This is the handle of a one-hand pick for glass photomask plates. Sizes in mm from the front fixing pin: u forward along the axis, v up.
- A fixed 3 mm steel tang lies in the mid-plane from u = -66.5 forward, its underside at v = 1.5 behind and -0.5 in front, but -3.5 under the front pin. Pins 3 x 14 at (0, 0) and (-63, 5) hold it and must knock out.
- Under it a 3 mm lever swings 2 degrees up and 5 down on a 3 x 14 pin at (-75, 5.5). Its boss has a 4 radius.
- A spring, 8 across and 32 long, pushes the lever's end at (-75, -3) with up to 128 N. An M10 x 10 set screw backs it, adjustable from behind.
- A stirrup 3 thick, open 20 wide, surrounds the handle at u = -17.5. Its top bar sinks to v = 4.6; its bottom rises to -10.

Gloved grip 18 to 22 across, 40 g at most, static dissipative, washed in isopropanol and water. 300 a year.

The 40 g limit decides the material. Roughly 30 cm³ weighs 80 g in aluminium and 30 g in dissipative PP. At 300 a year it is turned from bar, then sawn and milled.

The grip is 20 mm across with ring grooves. The nose is 19, which leaves 0.5 mm each side inside the stirrup, and a notch down to v = 4.2 lets the top bar sink.

One slot serves both steel pieces. It is 3.0 wide where the cheeks seat on the tang and 3.3 where the lever runs. It ends in an arc of 50 mm radius, the path of a round saw. The saw's centre runs at v = 28, 18 mm above the grip, so the collars of a 100 mm saw, about 34 across, clear the cheeks by 1 mm. At v = 22 they would foul the cheeks by 5 mm. The slot still clears the tang, and the wider way still clears the lever. Behind the tang the wider way opens to the top for the boss.

The spring's bore is 8.5 across and 46 deep, so it breaks into the slot at the lever's end; its first 15 mm are tapped M10. The pivot pin presses on the cheeks with about 128 / (2 x 5.35 x 3) = 4 MPa. The front pin's hole is blind, with a 1.5 mm knock-out hole.

CAD program (OpenSCAD, mm):

```openscad
// Handle. x is u and y is v, from the front pin; z runs across.

$fn = 96;

SHEET = 3;  // tang, lever and stirrup
HANDLE_D = 20;
HANDLE_L = 125;
BUTT_R = 3;
NOSE_D = 19;
NOSE_U = 5.5;
NOSE_EDGE = 0.5;
NOSE_CUT = [6, 30];  // the cut: length and angle
BUTT_U = NOSE_U - HANDLE_L;
RING_U = -32;
RING_PITCH = 19;
RING_W = 1.5;
RING_DEPTH = 1;
RINGS = [for (k = [0:3]) RING_U - k * RING_PITCH];
SLOT_END = [-37, 28];  // the slot ends in an arc about this place, high enough for the saw's collars
SLOT_END_R = 50;
WAY_W = SHEET + 0.3;  // the cheeks seat on the tang, and the lever runs free in this wider way
WAY_R = 16;
WAY_U = [-68, -16];
WAY_V = 1.5;  // the way's roof, which drops under the nose pin
WAY_NOSE_V = -3;
BOSS_WAY_L = 12;  // behind the tang the way is open to the top, for the lever's boss
BOSS_WAY_V = -2;
NOTCH_U = -17.3;  // the stirrup's top bar sinks into it
NOTCH_W = 4.5;
NOTCH_V = 4.2;
TANG_PINS = [[0, 0], [-63, 5]];
PIN_L = 14;
PIN_HOLE = 2.9;
KNOCKOUT_D = 1.5;
PIVOT = [-75, 5.5];
GRIP_V = -3;
PLUG_D = 10;
PLUG_PITCH = 1.5;
PLUG_TAP = 15;
BORE_L = 46;
eps = 0.01;

// Points of a quarter arc about c, counterclockwise from angle a.
function quarter(c, r, a) =
    [for (i = [0:24]) c + r * [cos(a + i * 90 / 24), sin(a + i * 90 / 24)]];

// Half of the lengthwise section, above the axis.
module profile() {
    difference() {
        polygon(concat(
            [[BUTT_U, 0], [NOSE_U, 0]],
            quarter([NOSE_U - NOSE_EDGE, NOSE_D / 2 - NOSE_EDGE], NOSE_EDGE, 0),
            [[RING_U, NOSE_D / 2], [RING_U, HANDLE_D / 2]],
            quarter([BUTT_U + BUTT_R, HANDLE_D / 2 - BUTT_R], BUTT_R, 90)
        ));
        for (u = RINGS)
            translate([u, HANDLE_D / 2])
                square([RING_W, 2 * RING_DEPTH], center = true);
    }
}

module slot() {
    translate(SLOT_END) {
        circle(SLOT_END_R, $fn = 360);
        translate([0, -SLOT_END_R])
            square([HANDLE_L, 2 * SLOT_END_R]);
    }
}

module way() {
    hull()
        for (u = WAY_U)
            translate([u, WAY_V - WAY_R])
                circle(WAY_R, $fn = 192);
    translate([WAY_U[1], WAY_NOSE_V - HANDLE_D])
        square([HANDLE_L, HANDLE_D]);
    translate([WAY_U[0] - BOSS_WAY_L, BOSS_WAY_V])
        square([BOSS_WAY_L, HANDLE_D]);
}

module cross_cuts() {
    translate([NOSE_U - NOSE_CUT[0], NOSE_D / 2])
        rotate(-NOSE_CUT[1])
            square(NOSE_D);
    translate([NOTCH_U - NOTCH_W / 2, NOTCH_V])
        square([NOTCH_W, NOSE_D]);
    for (p = [PIVOT, TANG_PINS[1]])
        translate(p)
            circle(d = PIN_HOLE);
    translate(TANG_PINS[0])
        circle(d = KNOCKOUT_D);
}

module plug_bore() {
    translate([BUTT_U, GRIP_V, 0])
        rotate([0, 90, 0]) {
            translate([0, 0, -eps])
                cylinder(d = PLUG_D - PLUG_PITCH, h = BORE_L + eps);
            translate([0, 0, -eps])
                cylinder(d = PLUG_D, h = PLUG_TAP + eps);
        }
}

difference() {
    rotate([0, 90, 0])
        rotate_extrude()
            mirror([1, -1])
                profile();
    linear_extrude(SHEET, center = true)
        slot();
    linear_extrude(WAY_W, center = true)
        way();
    linear_extrude(2 * HANDLE_D, center = true)
        cross_cuts();
    // the front pin's blind hole, from the -z side
    translate([0, 0, PIN_L / 2 - HANDLE_D])
        cylinder(d = PIN_HOLE, h = HANDLE_D);
    plug_bore();
}
```
